When a lifting chain breaks, a toothed cam on the carriage swings against the inside of a mast flange. Something on the carriage must back the flange from the other side, or the flange bends away.

- The flange is 10.5 thick. Its front face stands 3 behind the rear face of a carriage post, which is 15 thick.
- The cam is 15 wide, its middle 6.5 inside the flange's free edge.
- The post has a reamed hole of 10, at the cam's height and 10 inside the flange's edge.
- In normal running the part must not touch the flange.
- Load at a catch: about 43 kN, estimated, square to the flange.
- Dusty indoor air; 50 a year.

This is a button with a shank: a head of 24 x 2.5 that faces the flange, and a shank of 10.04 x 12 pressed into the post's 10 hole. The head fills 2.5 of the 3 mm gap, so 0.5 stays free in running and closes at once when the cam bites.

The head reaches from the flange's edge past the full width of the cam. Its flat face, 23 across inside the chamfer, spreads 43 kN to an average of about 106 MPa. Its back rests on the post, so the shank only keeps it in place.

I turn it from tempered 42CrMo4 bar, which takes that pressure without denting. Blackening adds about a micrometre and leaves the press fit alone.

CAD program (FreeCAD, mm):

```python
"""Catch jaw."""

import FreeCAD as App
import Part
from FreeCAD import Vector

PRESS = 0.04
JAW = [(24, 2.5), (10 + PRESS, 12)]

edge = 0.5
(d0, h0), (d1, h1) = JAW
r0, r1 = d0 / 2, d1 / 2
top = h0 + h1

# Radius and height along turned steps, chamfered at both ends
points = [
    Vector(0, 0, 0),
    Vector(r0 - edge, 0, 0),
    Vector(r0, 0, edge),
    Vector(r0, 0, h0),
    Vector(r1, 0, h0),
    Vector(r1, 0, top - edge),
    Vector(r1 - edge, 0, top),
    Vector(0, 0, top),
]
section = Part.Face(Part.makePolygon(points + points[:1]))

result = section.revolve(Vector(0, 0, 0), Vector(0, 0, 1), 360)
Part.show(result)
```
